- Holds one outward-pointing tip of a wire prop against the rear of a book stand's board, and lets it turn through 160 degrees.
- Datum: the tip's axis, 2.5 mm off the board's face.
- The wire is 5 mm thick. It is straight for 13.5 mm from its end, then bends away into a leg.
- The board is 9 mm MDF, and its front face must stay whole.
- The prop's thrust goes straight into the board. What is left for this piece is up to about 10 N along the board, across the wire, and the prop's weight when the stand is carried.
- Indoor use, wiped with a damp cloth.
- Two per stand, so 20,000 a year.

With only 10 N to carry, a small bent saddle is enough. At 20,000 a year it suits a progressive die, in DC01 steel strip 1.21 mm thick, zinc plated against damp.

The saddle leaves a room 5.5 mm wide and high, so the 5 mm wire turns freely with 0.5 mm of play. It is 12 mm wide, which uses most of the tip's straight length and keeps the wire square.

Two feet make it 32 mm long. Each has a 3.3 mm hole for a 3 mm screw, short enough to stop inside the board. The holes are 21 mm apart, which leaves 3.6 mm, three thicknesses, between hole and bend, so that bending does not pull them oval. The inside bend radius is 1.25 mm, about one thickness, and the feet have 2 mm corners that do not catch fingers.

The model, in FreeCAD:

```python
"""Keeper. A saddle over one tip of the prop.

Z = 0 is the board's face, and Z points away from the board; the tip's axis runs along Y at Z = 2.5.
"""

import FreeCAD as App
import Part
from FreeCAD import Vector

CLEAR_D = 3.3
KEEPER_L, KEEPER_W, KEEPER_T, KEEPER_R, KEEPER_CORNER = 32, 12, 1.21, 1.25, 2
KEEPER_ROOM = 5.5
KEEPER_PITCH = 21

inner = KEEPER_ROOM / 2
outer = inner + KEEPER_T
top = KEEPER_ROOM + KEEPER_T


def edges_at(shape, midpoints):
    """The edges of the shape that have their middle at one of the points."""
    return [
        edge for edge in shape.Edges
        if any(edge.CenterOfMass.distanceToPoint(Vector(*p)) < 1e-3 for p in midpoints)
    ]


profile = [
    (-KEEPER_L / 2, 0),
    (-inner, 0),
    (-inner, KEEPER_ROOM),
    (inner, KEEPER_ROOM),
    (inner, 0),
    (KEEPER_L / 2, 0),
    (KEEPER_L / 2, KEEPER_T),
    (outer, KEEPER_T),
    (outer, top),
    (-outer, top),
    (-outer, KEEPER_T),
    (-KEEPER_L / 2, KEEPER_T),
]
points = [Vector(x, -KEEPER_W / 2, z) for x, z in profile]
keeper = Part.Face(Part.makePolygon(points + points[:1])).extrude(Vector(0, KEEPER_W, 0))

# Bends of the saddle: the tight side, then the wide side
keeper = keeper.makeFillet(KEEPER_R, edges_at(keeper, [
    (-inner, 0, KEEPER_ROOM),
    (inner, 0, KEEPER_ROOM),
    (-outer, 0, KEEPER_T),
    (outer, 0, KEEPER_T),
]))
keeper = keeper.makeFillet(KEEPER_R + KEEPER_T, edges_at(keeper, [
    (-inner, 0, 0),
    (inner, 0, 0),
    (-outer, 0, top),
    (outer, 0, top),
]))

keeper = keeper.makeFillet(KEEPER_CORNER, edges_at(keeper, [
    (x, y, KEEPER_T / 2)
    for x in (-KEEPER_L / 2, KEEPER_L / 2)
    for y in (-KEEPER_W / 2, KEEPER_W / 2)
]))

holes = [
    Part.makeCylinder(CLEAR_D / 2, KEEPER_T, Vector(x, 0, 0))
    for x in (-KEEPER_PITCH / 2, KEEPER_PITCH / 2)
]

result = keeper.cut(holes)
Part.show(result)
```
